- Connects two AA cells in series at one end of a toy's battery bay.
- Datum: the middle of the bay, between the cells.
- The cells lie side by side, 14.7 mm apart, one turned round. They are 49.2 to 50.5 mm long, so their ends lie 24.6 to 25.25 mm from the middle.
- The contact is fitted from inside the toy, under the bay's floor. Two posts with 2.1 mm pilots for 2.6 mm screws stand 34 mm from the middle, in line with the cells. Their faces are 13.65 mm below the cells' axes.
- Each cell is reached through its own slot in the floor, 5.6 mm wide and 24.6 to 28.8 mm from the middle.
- It must press on every cell in that range with at least 1 N, and carry 0.4 A, briefly 1 A.
- Cells are changed by children's parents for years; leaks and damp air occur.
- 100,000 a year.

One strip with two leaves does the job without a wire or a solder joint. I stamp it from 0.4 mm spring steel and plate it with nickel against corrosion.

The foot is a flat plate, 22.2 mm long, with a 2.9 mm hole over each post. From it, each leaf turns up through its slot and leans toward the cell. At the cell's axis it bends away again, so a rounded crest touches the cell and the tip guides it in.

The leaves are 5.2 mm wide, to pass the 5.6 mm slots. Each stands 13.9 mm tall on a 3.3 mm arm of the foot, which makes it about 3.6 N/mm stiff. The cells' lengths differ by 0.65 mm at each end, so the force varies by about 2.3 N. A thicker strip would make that spread grow with the cube of its thickness. I draw the leaves free, with their crests 24.2 mm from the middle. Crests formed at 25.1 mm, where a cell 50.2 mm long holds them, would miss the shortest cell by 0.5 mm, so the leaves lean about 4 degrees further in. The shortest cell bends them back by 0.4 mm, which gives 1.4 N, and the longest by 1.05 mm, which gives 3.8 N. No free crest may stand further out than 24.3 mm, where the shortest cell still gets 1.1 N.

The free crests reach 0.4 mm past the inner ends of the slots. When the contact is fitted, it is held about half a millimetre further out until they are through, and then slid back to the holes of the posts.

The part in FreeCAD (millimetres):

```python
"""Bridge contact. x and z are measured from the bay's middle, but y is not: the cells' axes lie at y = 29.15, and +y points from the bay's floor to the cells."""

import math
import FreeCAD as App
import Part
from FreeCAD import Vector

SCREW_HOLE = 2.9
BACK_Y = 20
CELL_PITCH = 14.7
CELL_Y = 29.15
CONTACT_T, CONTACT_R, CONTACT_LEAF, CONTACT_FOOT, CONTACT_ROOT, CONTACT_SCREW_X, CONTACT_Y = 0.4, 1.6, 5.2, 7.5, 30.5, 34, 15.5  # the foot lies on the posts under the bay's floor
CONTACT_PATH = [(37.5, CONTACT_Y - CONTACT_T / 2), (27.2, CONTACT_Y - CONTACT_T / 2), (24.33, CELL_Y), (25.8, 33)]  # middle of the strip, free of any cell: x, y; its crest stands at x = 24.2


def strip_side(path, radius, offset):
    """One long side of a bent strip: the path with its corners rounded, moved sideways by offset."""
    points = [Vector(x, y, 0) for x, y in path]
    ways = [(q - p).normalize() for p, q in zip(points, points[1:])]

    def beside(point, way):
        return point + Vector(-way.y, way.x, 0) * offset

    edges = []
    start = beside(points[0], ways[0])
    for corner, a, b in zip(points[1:-1], ways, ways[1:]):
        half = a.getAngle(b) / 2
        reach = radius * math.tan(half)
        crest = corner + (b - a).normalize() * (radius / math.cos(half) - radius)
        bend = beside(corner - a * reach, a)
        middle = beside(crest, (a + b).normalize())
        end = beside(corner + b * reach, b)
        edges += [Part.LineSegment(start, bend).toShape(), Part.Arc(bend, middle, end).toShape()]
        start = end
    tip = beside(points[-1], ways[-1])
    edges.append(Part.LineSegment(start, tip).toShape())
    return edges, beside(points[0], ways[0]), tip


leaves = [-CELL_PITCH / 2, CELL_PITCH / 2]

left, left_root, left_tip = strip_side(CONTACT_PATH, CONTACT_R + CONTACT_T / 2, CONTACT_T / 2)
right, right_root, right_tip = strip_side(CONTACT_PATH, CONTACT_R + CONTACT_T / 2, -CONTACT_T / 2)
tip_edge = Part.LineSegment(left_tip, right_tip).toShape()
root_edge = Part.LineSegment(right_root, left_root).toShape()
strip = Part.Face(Part.Wire(left + [tip_edge] + right[::-1] + [root_edge]))

piece = Part.makeBox(
    CONTACT_PATH[0][0] - CONTACT_ROOT,
    CONTACT_T,
    CELL_PITCH + CONTACT_FOOT,
    Vector(CONTACT_ROOT, CONTACT_Y - CONTACT_T, leaves[0] - CONTACT_FOOT / 2),
)
piece = piece.multiFuse([strip.translated(Vector(0, 0, z - CONTACT_LEAF / 2)).extrude(Vector(0, 0, CONTACT_LEAF)) for z in leaves])
piece = piece.removeSplitter()
for z in leaves:
    piece = piece.cut(Part.makeCylinder(SCREW_HOLE / 2, BACK_Y, Vector(CONTACT_SCREW_X, 0, z), Vector(0, 1, 0)))

result = piece.removeSplitter()
Part.show(result)
```
